A toy vehicle's wheel, 56 mm across, has two of these discs back to back, between a plain outer ring and a plastic hub. The hub's boss, 8 mm across, passes through the centre, and four 2 mm screws at 12.5 mm radius pass through both discs into the hub. Three 2.2 mm tapping screws at 20 mm radius come through the ring and must bite in the discs; one of them lies on the same radius as a hub screw. The rim should look like a chunky tyre with 25 lugs, staggered between the two discs, yet roll evenly. One drawing must serve both discs. Each wheel carries up to about 2 N indoors. With four wheels a kit, 160,000 discs are needed a year.

At this number the disc must be a single flat cut: 2.5 mm plywood, lasered, with light scoring for looks.

The rim has 25 notches, 3.4 mm wide and 1.2 mm deep. The first sits a quarter pitch off the line of screws. Turning one disc over therefore shifts its notches by half a pitch against the other's, while all the screw holes still line up. Half a pitch at the rim is 3.52 mm, just more than a notch, so one disc always has full wood under the wheel.

The centre hole is 8.3 mm, free on the boss. The four hub holes are 2.2 mm for clearance, and the three at 20 mm radius are 1.76 mm pilots, in which the ring's screws cut their thread. Pairs of lines scored 0.3 mm deep suggest four spokes.

CAD program (build123d, mm):

```python
"""Wheel disc. A wheel has two, back to back; the notches start at a quarter pitch, so that they then alternate."""

from math import cos, radians, sin
from build123d import *

T = 2.5  # modelling plywood
PLAY = 0.3  # the centre hole is this much wider than the hub's boss
TAPPING_HOLE = 2.2
WHEEL_PILOT = 1.76
SCORE_W, SCORE_DEPTH = 0.3, 0.3
WHEEL_D = 56
LUGS, NOTCH_W, NOTCH_DEPTH = 25, 3.4, 1.2
RING_SCREW_R, HUB_SCREW_R, SPOKE_W = 20, 12.5, 2.4
HUB_BOSS_D = 8


def polar(length, angle, start=(0, 0)):
    return start[0] + length * cos(radians(angle)), start[1] + length * sin(radians(angle))


def holes(places, d):
    with Locations(*places):
        Circle(d / 2, mode=Mode.SUBTRACT)


RING_SCREWS = [polar(RING_SCREW_R, 120 * k) for k in range(3)]
HUB_SCREWS = [polar(HUB_SCREW_R, 90 * k) for k in range(4)]

with BuildPart() as disc:
    with BuildSketch():
        Circle(WHEEL_D / 2)
        with PolarLocations(WHEEL_D / 2, LUGS, 90 / LUGS):
            Rectangle(2 * NOTCH_DEPTH, NOTCH_W, mode=Mode.SUBTRACT)
        holes([(0, 0)], HUB_BOSS_D + PLAY)
        holes(HUB_SCREWS, TAPPING_HOLE)
        holes(RING_SCREWS, WHEEL_PILOT)
    extrude(amount=T)
    with BuildSketch(Plane.XY.offset(T)):  # the spokes' grooves
        with PolarLocations(HUB_SCREW_R / 2, 4):
            Rectangle(HUB_SCREW_R, SPOKE_W + SCORE_W)
            Rectangle(HUB_SCREW_R, SPOKE_W - SCORE_W, mode=Mode.SUBTRACT)
    extrude(amount=-SCORE_DEPTH, mode=Mode.SUBTRACT)

result = disc.part
```
